- Takes an M20 swivel hoist ring, so that a crane can lift a 2.4 t cart, without load, by its ends. Four share the lift, but any two must be able to carry it.
- The ring is rated 2.5 t in any direction. Its base is wider than the hole in the skirt and must bear on solid steel.
- Datum: the socket's axis, and the inner face of the frame's 8 mm end plate.
- The end plate has a 36 mm hole. A 3 mm painted skirt lies on its outside, with a 37 mm hole.
- Behind the plate, the nearest wall is 45 mm from the axis and the deck is 54 mm above it.
- 96 a year, painted with the frame.

When the ring pulls outward, the load should press on the end plate and not hang on a weld. So the socket goes in from behind. Its 70 mm body, 30 mm long, bears round the plate's hole, opened to 60 mm as told below, on about 1,000 mm² of plate, and the weld then mainly keeps it in place. A crane pulls mostly upward, though, which tips the socket, and there the weld does carry. With two rings lifting, each takes 1.2 t: 11.8 kN, some 60 mm out from the weld, makes about 710 N m. A 5 mm fillet all round (throat 3.5 mm, section modulus about 13,500 mm³) bears that at some 53 N/mm², which is low for S355; tacks would not do. The body leaves only 10 mm to the nearest wall, so it is welded in before the end plate joins the frame.

A 59.6 mm nose passes through plate and skirt. It is 11.5 mm long, against 8 + 3 mm of sheet, so the ring seats on steel that stands 0.5 mm proud of the skirt. The ring's rating counts on its whole base being borne, above all when the pull is sideways. A 35.6 mm nose would pass the 36 mm hole, but inside its chamfer the seat would be only 34.6 mm across, at least 2.4 mm less than the ring's base. The 59.6 mm nose has a seat 58.6 mm across, which bears a base of up to 58 mm. It needs wider holes: the end plate's designer is asked to open the 36 mm hole to 60 mm, and the skirt's designer to open the 37 mm hole to 61 mm.

The M20 thread runs right through: 41.5 mm, about two diameters, and simple to tap. S355 welds well to the frame. The shape is round throughout, so it is turned from a sawn slug.

The part in FreeCAD (millimetres):

```python
"""Lifting socket."""

import FreeCAD as App
import Part
from FreeCAD import Vector

SKIRT_T = 3
SOCKET_HOLE = 60  # in the end plate: it passes a nose that bears the ring's whole base
SOCKET_D, SOCKET_L, SOCKET_THREAD = 70, 30, 20  # takes an M20 swivel hoist ring, good for 2.5 t in any direction
SOCKET_NOSE, SOCKET_FACE = SOCKET_HOLE - 0.4, 0.5  # the ring's seat stands proud of the skirt
PLATE_T = 8


def disc(d, z0, z1):
    """A round step between two heights, in the open part."""
    return Part.makeCylinder(d / 2, z1 - z0, Vector(0, 0, z0))


def rims(shape, d, z):
    """The round edges about z, given by their diameter and height."""
    return [e for e in shape.Edges if isinstance(e.Curve, Part.Circle)
            and abs(2 * e.Curve.Radius - d) < 0.001 and (e.Curve.Center - Vector(0, 0, z)).Length < 0.001]


SOCKET_SPIGOT = PLATE_T + SKIRT_T + SOCKET_FACE

socket = disc(SOCKET_D, -SOCKET_L, 0)
socket = socket.fuse(disc(SOCKET_NOSE, 0, SOCKET_SPIGOT)).removeSplitter()
socket = socket.cut(disc(SOCKET_THREAD, -SOCKET_L, SOCKET_SPIGOT))
socket = socket.makeChamfer(1, rims(socket, SOCKET_D, -SOCKET_L))
socket = socket.makeChamfer(SOCKET_FACE, rims(socket, SOCKET_NOSE, SOCKET_SPIGOT))

result = socket
Part.show(result)
```
